- Carries the encoder that reads a wheel module's heading, under a thick steel arm. Datum: the encoder's axis at the arm's underside, x towards the slewing ring.
- Encoder: 58 mm flange level with the arm's underside, 36 mm pilot pointing down, three M4 threads on a 48 mm circle.
- The arm has an oblong opening for the encoder, from x = −59 to +33 and 66 mm wide, and M6 threads at (0, ±58).
- A pinion on the encoder's shaft meshes with the ring, 277.5 mm away along x. The tooth play must be adjustable at assembly.
- The ring's tooth tips pass at x = 40; their top is 8 mm below the arm.
- Loads are negligible. Dusty hall; 48 a year.

Position matters here, not strength. A flat plate of 6 mm S235, 70 x 140 mm, bridges the 66 mm wide opening and reaches the threads beyond it. It is laser cut and zinc plated.

The two screw holes are slots, 9.6 x 6.6 mm, lying along x. An M6 screw lets the plate slide 1.8 mm either way towards or from the ring, which sets the tooth play, and hardly at all sideways. At the end of this slide its edge is at 35 + 1.8 = 36.8 mm, short of the tooth tips at 40.

A 36.2 mm hole centres the encoder on its pilot, so the M4 screws in their 4.5 mm holes only clamp. The encoder sits on top of the plate, inside the arm's opening. With the plate unscrewed, both come out downward as one unit.

CAD program (CadQuery, mm):

```python
"""Encoder plate. Its underside is z = 0; its top, z = 6, lies against the arm's underside. x and y are the brief's."""

import cadquery as cq

CLEAR = {3: 3.4, 4: 4.5, 5: 5.5, 6: 6.6, 8: 9, 10: 11, 12: 13.5, 16: 17.5, 36: 38}
ENCODER_PILOT = 36
ENCODER_PCD = 48
ENCODER_PLATE = (70, 140)
ENCODER_PLATE_T = 6
ENCODER_SCREW_Y = 58

ENCODER_PLATE_SCREWS = [(0, j * ENCODER_SCREW_Y) for j in (-1, 1)]
PILOT_PLAY = 0.2


def make_encoder_plate():
    return (
        cq.Workplane("XY")
        .rect(*ENCODER_PLATE)
        .extrude(ENCODER_PLATE_T)
        .edges("|Z")
        .fillet(8)
        .workplane(origin=(0, 0, 0))
        .pushPoints(ENCODER_PLATE_SCREWS)  # slots set the backlash
        .slot2D(CLEAR[6] + 3, CLEAR[6])
        .cutThruAll()
        .workplane(origin=(0, 0, 0))
        .circle((ENCODER_PILOT + PILOT_PLAY) / 2)
        .cutThruAll()
        .workplane(origin=(0, 0, 0))
        .polarArray(ENCODER_PCD / 2, 0, 360, 3)
        .circle(CLEAR[4] / 2)
        .cutThruAll()
    )


result = make_encoder_plate()
```
